A sprung ring piston in a prosthetic knee stores the oil that the piston rod displaces. It needs a seal under it.

- The seal slides between a honed 27 mm tube and a honed 35 mm bore.
- The plastic piston presses on its upper side, flat, with 250 to 400 N.
- Below is silicone oil at 7 to 10 bar; above is air.
- It moves about 7 mm at every step and 9 mm when the wearer sits, and drag there robs the knee of its straightening force.
- When the oil is very cold or drained, the seal comes down on a metal ridge of 31 mm mean diameter. The ridge is 0.4 mm wide at its tip and 2.2 mm wide 2 mm lower, where a flange begins. The sealing edges mustn't be pinched there.
- -10 to 60 °C in the oil; 1,200 a year.

Pressure comes from one side only and drag matters, so I choose a U-cup instead of an O-ring: the oil itself spreads its lips. NBR suits silicone oil and this temperature range, and a ring of this shape is moulded.

The lips stand 0.32 mm proud on each side when free, enough to seal at 7 bar with a light touch. They are widest at 3.3 mm of the 4 mm height. The heel is narrower than the gap by about 0.28 mm a side, so only the lips rub.

The groove between the lips is 1.8 mm deep, with a flat floor 1.6 mm wide and a mouth of 2.2 mm. In a V with the same slope as the ridge, 1.6 mm wide at its mouth, the ridge would fill the V and pinch the lips: at their sealing edges they would be 1.84 mm thick, and between ridge and wall there would be only 1.52 mm.

The wider groove isn't enough by itself. The walls press each lip in by 0.32 mm at its sealing edge and about 0.53 mm at its tip, which leaves the mouth about 1.1 mm wide, and there the tapered ridge is 2 mm wide. So I ask the designer of the ridge to give it straight sides, 0.8 mm apart and 2.5 mm high, on the same mean diameter. Then it bears on the solid heel alone. The lips hang 0.7 mm clear of the flange, and about 0.17 mm clear of the ridge on each side even when the walls press them in. The model below doesn't include the ridge. The heel is flat for the piston.

The part in OpenSCAD (millimetres):

```openscad
// Accumulator seal, drawn upside down: the heel, which meets the piston, lies at z = 0, and the lips, drawn free, open to +z. In the knee they point down.

$fn = 96;

DASHPOT_D = 27;
RING_BORE = 35;
RING_SEAL_HEIGHT = 4;
// a U-cup is widest at this share of its height; its groove's depth, as a share of its height, and mouth and flat floor, as shares of its width
LIP = 0.82;
CUP_GROOVE = 0.45;
CUP_MOUTH = 0.55;
CUP_FLOOR = 0.4;

bore = DASHPOT_D;
d = RING_BORE;
height = RING_SEAL_HEIGHT;

w = d - bore;
middle = (d + bore) / 2;
mouth = CUP_MOUTH * w / 2;
floor_w = CUP_FLOOR * w / 2;  // the ridge bears on the floor

// The section that a turned piece is revolved from, as one closed run of (diameter, z).
module half_section(run) {
    polygon([for (p = run) [p[0] / 2, p[1]]]);
}

module seal() {
    rotate_extrude()
        half_section([
            // outer lip, from the heel up and into the groove
            [bore + 0.93 * w, 0],
            [bore + 0.95 * w, 0.4 * height],
            [d + 0.08 * w, LIP * height],
            [bore + 0.88 * w, height],
            [middle + mouth, height],
            [middle + floor_w, (1 - CUP_GROOVE) * height],
            // inner lip, from the groove back down to the heel
            [middle - floor_w, (1 - CUP_GROOVE) * height],
            [middle - mouth, height],
            [bore + 0.12 * w, height],
            [bore - 0.08 * w, LIP * height],
            [bore + 0.05 * w, 0.4 * height],
            [bore + 0.07 * w, 0]
        ]);
}

seal();
```
